Two light sensors watch a loop of tape hanging beside a machine cabinet. They need a housing on the cabinet's side that also hides their wiring. Heights are from the lowest fixing thread.

- The cabinet has M6 threads on one vertical line at heights 0, 180 and 360 mm.
- The housing's front face belongs 60 mm in front of that line.
- Sensors: 18 mm threaded barrels through the front face, 40 mm from the cabinet, at heights 50 and 270 mm, each held by two nuts.
- Their cables enter the cabinet at height 290 mm, 34 mm behind the line, through a bush for a 16 mm hole.
- An existing lid closes the rear: 366.2 x 461.2 mm, with 16 mm flanges that slide inside and take screws at top and bottom.
- A 4 mm steel plate will be welded inside, against the cabinet side.
- Someone may lean on the far edge with 200 N.
- 60 a year.

The lid fixes the outline. With 1.5 mm sheet and 0.4 mm of play all round, the box measures 370 x 465 mm outside. I make it 120 mm deep, which puts the fixing screws in the middle of its side.

It is one laser-cut blank of DC01, folded on four sides into a tray. The flanges meet at the corners with a small gap. On the cabinet side they need no corner seam, because the inner plate ties face, side, top and bottom together; the two far corners stay open. Rim and corners have their edges broken, since hands reach inside.

Leaning with 200 N at 370 mm makes 74 N m, and the box's own weight adds about 12. The top screw, 413 mm above the lower edge, holds this with roughly 210 N.

All holes are cut in the flat: two of 18.5 mm for the sensors, three of 7 mm for the fixing screws, one of 16 mm for the cables and four of 4.8 mm for the lid's screws.

CAD program (build123d, mm):

```python
"""Right box.

Its origin is the middle of the front face: x points away from the cabinet, y up and z forward, so FRONT and BACK
are the box's bottom and top. The lowest fixing thread lies at y = -179.5; the constants give heights from the floor,
where that thread is at 250.
"""

from build123d import *

UP = (0, 0, 1)
LEFT = (-1, 0, 0)
RIGHT = (1, 0, 0)
FRONT = (0, -1, 0)
BACK = (0, 1, 0)
ORIGIN = [(0, 0, 0)]
CUT = Mode.SUBTRACT


def pair(x, y=0, z=0):
    return [(-x, y, z), (x, y, z)]


WIDTH = 1300
SIDE_POST_Y = 320
SHEET = 1.5
BEND_R = 1.5
CORNER_GAP = 0.2
BOX_W = 370
BOX_H = 465
BOX_DEPTH = 120
BOX_Z = 429.5
BOX_Y = SIDE_POST_Y - BOX_DEPTH / 2
BOX_SCREWS_Z = (250, 430, 610)
BOX_CABLE = (354, 540)
CABLE_HOLE = 16
LID_SCREW_IN = 8
LOOP_SENSORS = [(1340, 520), (1340, 300)]
LOOP_SENSOR_D = 18


def slab(width, depth, z0, z1, r=0, at=ORIGIN, mode=Mode.ADD, plane=Plane.XY):
    """A rectangle with corners of radius r at each point, extruded from z0 to z1."""
    with BuildSketch(plane.offset(z0)) as outline:
        with Locations(*[p[:2] for p in at]):
            RectangleRounded(width, depth, r) if r else Rectangle(width, depth)
    extrude(outline.sketch, z1 - z0, dir=plane.z_dir, mode=mode)


def faces_at(points, out):
    return Locations(*[Plane(Vector(*p), z_dir=out).location for p in points])


def drilled(d, points, out, depth):
    """Holes into the face that looks toward out."""
    with faces_at(points, out):
        Cylinder(d / 2, depth, align=(Align.CENTER, Align.CENTER, Align.MAX), mode=CUT)


def pan(width, height, depth, sides=(LEFT, RIGHT, FRONT, BACK)):
    """A folded tray: its outer face at z = 0, flanges toward -z that meet corner to corner."""
    bend = BEND_R + SHEET
    slab(width - 2 * bend, height - 2 * bend, -SHEET, 0)
    for out in sides:
        reach, span = (width / 2, height / 2) if out[0] else (height / 2, width / 2)
        across = Plane((0, 0, 0), x_dir=out, z_dir=Vector(out).cross(Vector(UP)))
        with BuildSketch(across) as fold:
            with Locations((reach - bend, -bend)):
                Circle(bend)
                Circle(BEND_R, mode=CUT)
                Rectangle(bend, bend, align=Align.MIN, mode=Mode.INTERSECT)
        extrude(fold.sketch, span - bend, both=True)
        wing = span - SHEET - CORNER_GAP
        slab(SHEET, depth - bend, -wing, wing, at=[(reach - SHEET / 2, -(depth + bend) / 2)], plane=across)


def about(points, x, z):
    """Places given as (x, z) in the machine, seen on a front face whose middle is at x, z."""
    return [(p[0] - x, p[1] - z, 0) for p in points]


def lid_screws(width, height, depth):
    """Mouths in a box's top and bottom, and the way each looks."""
    return [(pair(width / 2 - 30, out[1] * height / 2, LID_SCREW_IN - depth), out) for out in (FRONT, BACK)]


def box_shell(width, height, depth):
    pan(width, height, depth)
    for mouths, out in lid_screws(width, height, depth):
        drilled(4.8, mouths, out, SHEET)


def side_box(out):
    """out: the side that lies on the cabinet."""
    box_shell(BOX_W, BOX_H, BOX_DEPTH)
    drilled(7, [(out[0] * BOX_W / 2, z - BOX_Z, -BOX_DEPTH / 2) for z in BOX_SCREWS_Z], out, SHEET)
    drilled(CABLE_HOLE, [(out[0] * BOX_W / 2, BOX_CABLE[1] - BOX_Z, BOX_Y - BOX_CABLE[0])], out, SHEET)


with BuildPart() as p:
    side_box(LEFT)
    drilled(LOOP_SENSOR_D + 0.5, about(LOOP_SENSORS, WIDTH + BOX_W / 2, BOX_Z), UP, SHEET)

result = p.part
```
